- Stiffens one side plate of the turret that carries a spraying boom.
- The side plate is 25 mm thick and stands upright. Datum: the slew axis, x forward; heights from the turret's underside.
- At height 970 the plate runs from x -120 at its free rear edge to x 305 in front. Above that the rear edge leans forward, to x -115.5 at height 990.
- A cross plate at x 285 to 300 ties both side plates together up to height 1,100. Its hose window, 360 wide from height 860 to 1,065, leaves 55 mm of it on either side. The web between them further back stops at 760, so the rear edge is unheld above that.
- The boom's pivot is at height 1,355. Slewing works the plates sideways, with 25 kNm about the slew axis.
- Only the plate's outer face is free.
- One on each side, 120 a year.

The rear edge can flap because nothing joins it to the other side above the web. The cross plate keeps the front edge in line, but at the rib's height it is only a 55 mm strip beside the hose window, too weak to hold the rib as a cantilever. What the rib does is make the side plate's whole width move as one, so that the rear edge no longer bends alone. It lies level on the outer face and runs from the cross plate's line at x 300 back to x -110, just short of the free edge.

It is a flat bar shape, 410 long, 40 deep and 20 thick, laser cut from S355 and welded on edge. Depth does the work. A 100 mm band of the 25 mm plate becomes about 6.7 times as stiff with the rib on it. The rear edge itself gains less, because the rib adds nothing to the plate's upright bending between the web and height 970.

The front end stops 5 mm short of the plate's edge, which leaves room for the weld to run round. The rear end slopes back by 25 mm over its depth, so the stiffness fades out toward the edge. At the plate it stops 10 mm short of the edge at the rib's underside. The edge leans forward, so 5.5 mm of that is left at the upper corner, and the weld can run round here too. A rib out to x -120 would stand 4.5 mm past the edge at that corner. The outer corners have 12 mm radii, kinder to hoses and hands. The same piece turned over serves the other side.

CAD program (CadQuery, mm):

```python
"""Turret rib, as on the left side: x from the slew axis, y out from the side plate's outer face, z up from the rib's underside at height 970."""

import cadquery as cq

# The rear end stops short of the plate's leaning edge, so that the weld can run round it
shape = [(-110, 0), (300, 0), (300, 40), (-85, 40)]
thickness = 20

piece = (
    cq.Workplane("XY")
    .polyline(shape)
    .close()
    .extrude(thickness)
    .edges("|Z and >Y")
    .fillet(12)
)

result = piece
```
